- Closes the visible gap where a robot's upper arm turns under its shoulder, 170° each way.
- Datum: a plane across the arm, z up toward the shoulder.
- The arm's tube, 72 mm outside, runs through the gap, with its upper end at z +37.5; the ring turns with it.
- Above: the shoulder cover's lower edge, 84 mm outside, at z +3. It doesn't turn with the arm.
- Below: the upper arm's own cover, also 84 mm outside, with its top edge at z −4.5.
- No load beyond knocks and wiping. It must never rub on the shoulder cover.
- Two per robot, 200 a year.

Nothing here carries load, so the ring only has to fill the gap and stay off the part that moves past it. It is printed in PA12, with an L-shaped section.

The flat web is 2.5 mm thick with a bore of 72.2 mm. That leaves 0.1 mm all round the tube for the adhesive. Printing can stray by about 0.3 mm on a bore of this size, so one that comes out tight is sanded until the ring slides on. At the rim a lip 2 mm thick rises 3.9 mm above the web and hides the tube from the side. A solid ring would close the gap just as well, but with more material and no gain.

The outside is 83 mm, half a millimetre inside both covers, so a small offset between them doesn't leave the ring standing proud. The lip ends at z +2.4, 0.6 mm under the shoulder cover, and that is the running gap. Nothing on the tube stops the ring at that height, so it is bonded against a gauge that holds the lip's top 35.1 mm below the tube's upper end. The web's underside is 0.5 mm above the arm's cover, which turns with it.

The part in build123d (millimetres):

```python
"""Arm ring."""

from build123d import *

def turned(profile, mode=Mode.ADD, at=(Location(),)):
    """A body of revolution about z through points (diameter, z)."""
    solid = Solid.revolve(Face(Wire.make_polygon([(d / 2, 0, z) for d, z in profile])), 360, Axis.Z)
    add([a * solid for a in at], mode=mode)


TUBES = {  # size, outside, bore, length from the output face, plug, radial screw and its length, place of the covers' screws
    "upper": (17, 72, 66, 125, 12, 4, 10, 100), "fore": (14, 60, 54.5, 101, 10, 3, 8, 87.5)}

with BuildPart() as part:
    turned([(TUBES["upper"][1] + 0.2, -4), (83, -4), (83, 2.4), (79, 2.4), (79, -1.5), (TUBES["upper"][1] + 0.2, -1.5)])

result = part.part
```
